A contactor's 230 V coil is wound with 0.071 mm wire, too fine to take any pull, and each of its two ends must be joined to a flexible 0.08 mm² lead at a firm point on the plastic bobbin. The joining piece stands in a round boss, 3 mm across and 2.5 mm high, on the front face of the bobbin's flange; from that face there is 8 mm of room forward, and from the boss's axis 1.7 mm to the case's side wall and 2.4 mm to the magnet core. It carries 15 mA, takes the tug of the lead during assembly, and is needed 600,000 times a year.

Both wires can be soldered to a plain straight pin, so it is cut from round brass wire and needs no other forming. Brass takes solder well, and a 4 µm coat of tin helps it.

The pin is 6.5 mm long. The boss holds 2.5 mm of it, and 4 mm stands free: the winding's end is soldered next to the boss and the lead further out. A tug on the lead then goes through the pin into the bobbin and never reaches the fine wire.

At 1.1 mm thick, the pin leaves (3 - 1.1) / 2 = 0.95 mm of plastic round it in the boss. It also keeps 1.15 mm from the side wall and 1.85 mm from the core, which leaves space for the solder. The current of 15 mA plays no part in the size.

The part in CadQuery (millimetres):

```python
"""Coil pin."""

import cadquery as cq

COIL_PIN_D = 1.1
COIL_PIN_L = 6.5

result = cq.Workplane("XY").circle(COIL_PIN_D / 2).extrude(COIL_PIN_L)
```
